This plate carries the pusher motor at a drone's tail. Ahead of it stand four spacers, 8 mm across, with M4 screws on a 64 mm circle at 45 degrees to the upright; a plastic cap ends 1 mm short of the plate. Behind it sits a motor 50 mm across with four M4 threads on a 30 mm circle, which can be turned to any angle. Three motor leads, each 3 mm thick, pass forward side by side with their centres 22 mm below the axis. The motor pushes forward with 45 N, turns with up to 1.35 N m, and gets hot. With its propeller it weighs about 0.4 kg. We build 120 aircraft a year.

Two screw circles have to be joined while leads and cooling air pass between them. That gives a cross: a 38 mm hub with four arms, 12 mm wide, out to the spacers. The hub ends 1.5 mm short of the leads.

Aluminium 6061-T6 stands the motor's heat and conducts it away. The outline is cut by laser, the countersinks are drilled, and the plate is tumbled and anodised.

Only 1 mm is free in front, so the motor's screws must be flush and are countersunk. They lie on the lines of the arms, because the 9.2 mm countersinks would break out of the hub's edge anywhere else. Their depth calls for 4 mm plate and leaves about 1.6 mm under the cone. Thrust hardly loads it: 11 N on each arm over 17 mm gives 6 MPa. A 12 mm hole leaves the shaft's end free.

The part in build123d (millimetres):

```python
"""Cross mount."""

import math
from build123d import *

MOUNT_PCD = 64
MOUNT_T = 4
MOUNT_HUB = 38
MOUNT_ARM = 12
PUSHER_PCD = 30
CUT = Mode.SUBTRACT


def polar(r, degrees):
    return r * math.cos(math.radians(degrees)), r * math.sin(math.radians(degrees))


MOUNT_SCREWS = [polar(MOUNT_PCD / 2, 45 + 90 * k) for k in range(4)]
PUSHER_SCREWS = [polar(PUSHER_PCD / 2, 45 + 90 * k) for k in range(4)]
PUSHER_SINK_D = 9

with BuildPart() as cross:
    with BuildSketch() as outline:
        Circle(MOUNT_HUB / 2)
        for angle in (45, 135):
            SlotCenterToCenter(MOUNT_PCD, MOUNT_ARM, rotation=angle)
        fillet(outline.vertices().filter_by(lambda v: math.hypot(v.X, v.Y) < MOUNT_HUB / 2 + 1), 2)
        Circle(6, mode=CUT)
        with Locations(*MOUNT_SCREWS):
            Circle(2.25, mode=CUT)
    extrude(amount=MOUNT_T)
    with Locations(*[Location((x, y, 0), (180, 0, 0)) for x, y in PUSHER_SCREWS]):
        CounterSinkHole(2.25, PUSHER_SINK_D / 2 + 0.1, counter_sink_angle=90)

result = cross.part
```
